A cable chain behind a machine's beam has to be towed by the head in front of it. This bracket links them over the top of the beam.

Datum: rear face and top edge of the head's 18 mm top plate; sizes run backward and downward.

- The head offers a flat rear face, which continues below the plate. M4 threads can go into the plate only.
- The beam's cover has its top 45.5 mm down and its back at 173.5 mm. The bracket travels along it and must not touch it or its low screw heads.
- The chain's end piece has its flat top 78.5 mm down. It is 58 mm wide, centred 212 mm back, with two M4 threads 26 mm apart across the chain. Seen from the front, they lie 22.5 mm left of the middle of the place kept for the bracket on the head.
- Chain, cables and a careless hand load it with 50 N downward at the chain.
- 100 a year.

The path is a step: down the head's rear face, back over the beam, down behind it, and out to a shelf on top of the chain. One strip of 4 mm S235 does this with three folds, laser cut and 60 mm wide.

The bridge passes 10 mm above the cover and the drop 5 mm behind it, enough for screw heads and some flexing. The shelf reaches 241 mm back, to the far side of the chain.

The long arm sets the thickness. With 50 N at 212 mm the moment is 10.6 N m. Across the two screw holes, 51 mm of width remains, so the stress is at most 10,600 / 136 = 78 MPa, a third of the yield strength.

Two holes 30 mm apart, 9 mm below the top edge, meet the middle of the head's plate. Two more on the shelf, 22.5 mm left of its middle, take the chain's end piece.

The part in CadQuery (millimetres):

```python
"""Chain bracket."""

import math
import cadquery as cq

CLEAR = {3: 3.4, 4: 4.5, 5: 5.5, 6: 6.6, 8: 9, 10: 11, 12: 13.5}
SHEET = 1.5
CAB_H = 630
FRAME_Z = 20  # the frame stands on levelling feet
BED_Z, BED_H = FRAME_Z + CAB_H, 115
DECK = BED_Z + BED_H
BED_STOCK = 4
CARRY = 21
X_SCREW_Y = 595
COLUMN_H = 307
COLUMN_SUNK = BED_STOCK
BEAM_H = 190
BEAM_BACK = 100
BEAM_Z = DECK - COLUMN_SUNK + COLUMN_H + BEAM_H / 2
COVER_BACK = BEAM_BACK + 1 + SHEET
COVER_TOP = BEAM_H / 2 + SHEET
TRAY_Z = -90
LINK, LINK_H, LINK_W, CHAIN_Y = 33, 24, 58, 736
LINK_FOOT = LINK_H / 2 + 1
CHAIN_BRACKET_W, CHAIN_BRACKET_T = 60, 4
CHAIN_HEADINGS = [180] * 6 + [165, 135, 105, 75, 45, 15] + [0] * 2
CARRIAGE_T = 50
HEAD_LOW = 957
HEAD_BACK = X_SCREW_Y - CARRY - CARRIAGE_T
BASE_L = 312
END_PLATE_T = 18
BASE_Z = HEAD_LOW + END_PLATE_T + BASE_L / 2
CAP_Z = BASE_Z + BASE_L / 2 + END_PLATE_T

CHAIN_BRIDGE = BEAM_Z + COVER_TOP + 10 - CAP_Z
CHAIN_RISE = LINK * sum(math.sin(math.radians(heading)) for heading in CHAIN_HEADINGS)
CHAIN_END_Z = BEAM_Z + TRAY_Z + LINK_FOOT + CHAIN_RISE

behind = X_SCREW_Y + COVER_BACK + 5 - HEAD_BACK
shelf, end = CHAIN_END_Z + LINK_FOOT - CAP_Z, CHAIN_Y + LINK_W / 2 - HEAD_BACK
t = CHAIN_BRACKET_T

# The folded strip, with sharp bends
near = [(0, 0), (0, CHAIN_BRIDGE), (behind, CHAIN_BRIDGE), (behind, shelf), (end, shelf)]
far = [(t, 0), (t, CHAIN_BRIDGE + t), (behind + t, CHAIN_BRIDGE + t), (behind + t, shelf + t), (end, shelf + t)]
bracket = cq.Workplane("YZ").polyline(near + far[::-1]).close().extrude(CHAIN_BRACKET_W / 2, both=True)

# Bends: radius t inside, 2 * t outside
for (y, z), radius in zip(near[1:4] + far[1:4], [2 * t, t, 2 * t, t, 2 * t, t]):
    bracket = bracket.edges(cq.selectors.NearestToPointSelector((0, y, z))).fillet(radius)

# Clearance holes for the screws into the head
head_holes = (
    cq.Workplane("XZ", origin=(0, 0, -END_PLATE_T / 2))
    .rarray(30, 1, 2, 1)
    .circle(CLEAR[4] / 2)
    .extrude(-t)
)

# Clearance holes for the screws into the last link of the chain
chain_holes = (
    cq.Workplane("XY", origin=(LINK / 2 - (LINK + 6), CHAIN_Y - HEAD_BACK, shelf))
    .rarray(1, 26, 1, 2)
    .circle(CLEAR[4] / 2)
    .extrude(t)
)

result = bracket.cut(head_holes).cut(chain_holes)
```
